Every wheel of a small rover's two tracks, driven or idle, carries a pair of toothed discs. All are to be the same part: 24,000 a year.

Interfaces, in mm:
- Track: steel hinge pins, 2 in diameter, 24 apart, seven to a turn. Between two pins the link's underside is 4.5 outside the line that joins them.
- Hub: a 17 mm pilot and a flat face, with M3 threads on a radius of 12.5, at six of seven equal spacings. Three screws hold each disc.
- The discs' outer faces are 11 apart and run between link cheeks 12.2 apart. In a turn the links are pushed sideways and must find their way back.
- Load: 1 N m a wheel at worst, in either direction.
- Room along the axis: 2 for each disc.

Seven pins at 24 mm pitch lie on a radius of 27.66 mm. There I put seven notches of 1.1 mm radius for pins of 1 mm radius, with flanks at 28 degrees so that a pin can leave freely. If one pin takes all of 1 N m, 36 N is shared by two discs: 18 N on 2 x 1.5 mm, or 6 MPa. So 1.5 mm of 6061-T6 is ample.

At 24,000 a year a compound die pays for itself, since it blanks the outline and pierces every hole in one stroke. Between notches the edge runs straight, 27.4 mm from the axis. That is 2.5 mm outside the pin line and leaves 2 mm under the link.

The rim's outer face is bevelled 1 mm deep at 30 degrees, to lead a displaced link back in. Seven screw holes instead of three let the disc go on at any tooth and on either side of the hub. Seven 7 mm windows save weight.

The model, in build123d:

```python
"""Sprocket disc."""

import math
from build123d import *

PITCH = 24
TEETH = 7
TOOTH = 360 / TEETH
WHEEL_R = PITCH / 2 / math.sin(math.radians(TOOTH / 2))
DISC_T, DISC_FLAT_R, DISC_BORE, DISC_TIP_R = 1.5, 27.4, 17.1, 0.8
NOTCH_R, NOTCH_FLANK = 1.1, 28
BEVEL_DEPTH, BEVEL_ANGLE = 1, 30  # the rim's lead-in, on the face toward the cheeks
DISC_SCREW_R, DISC_HOLE = 12.5, 3.2
DISC_WINDOW_R, DISC_WINDOW = 21, 7


def polar(centre, r, degrees):
    return (centre[0] + r * math.cos(math.radians(degrees)), centre[1] + r * math.sin(math.radians(degrees)))


def teeth_at(r, teeth):
    return [polar((0, 0), r, k * TOOTH) for k in teeth]


def drill(places, d):
    """Holes along z through the piece that is being built."""
    with Locations(*places):
        Hole(d / 2)


def disc_outline():
    """Corners (x, y, radius) of the sprocket: a heptagon with a notch for a pin at each corner."""
    flank, half = math.radians(NOTCH_FLANK), math.radians(TOOTH / 2)
    root = WHEEL_R - NOTCH_R / math.sin(flank)
    tip = polar((root, 0), (DISC_FLAT_R - root * math.cos(half)) / math.cos(flank - half), NOTCH_FLANK)
    tip_r, tip_angle = math.hypot(*tip), math.degrees(math.atan2(tip[1], tip[0]))
    notch = [(tip_r, -tip_angle, DISC_TIP_R), (root, 0, NOTCH_R), (tip_r, tip_angle, DISC_TIP_R)]
    return [(*polar((0, 0), r, k * TOOTH + angle), corner) for k in range(TEETH) for r, angle, corner in notch]


BEVEL_RUN = 1 / math.tan(math.radians(BEVEL_ANGLE))
DISC_HOLES = teeth_at(DISC_SCREW_R, range(TEETH))
DISC_WINDOWS = teeth_at(DISC_WINDOW_R, [k + 0.5 for k in range(TEETH)])

with BuildPart() as disc:
    with BuildSketch() as outline:
        Polygon(*[corner[:2] for corner in disc_outline()], align=None)
        fillet([v for v in outline.vertices() if Vector(v).length < WHEEL_R], NOTCH_R)
        fillet([v for v in outline.vertices() if Vector(v).length > WHEEL_R], DISC_TIP_R)
    extrude(amount=DISC_T)
    with BuildSketch():
        RegularPolygon(DISC_FLAT_R + (DISC_T - BEVEL_DEPTH) * BEVEL_RUN, TEETH, major_radius=False)
    extrude(amount=DISC_T, taper=90 - BEVEL_ANGLE, mode=Mode.INTERSECT)
    drill([(0, 0)], DISC_BORE)
    drill(DISC_HOLES, DISC_HOLE)
    drill(DISC_WINDOWS, DISC_WINDOW)

result = disc.part
```
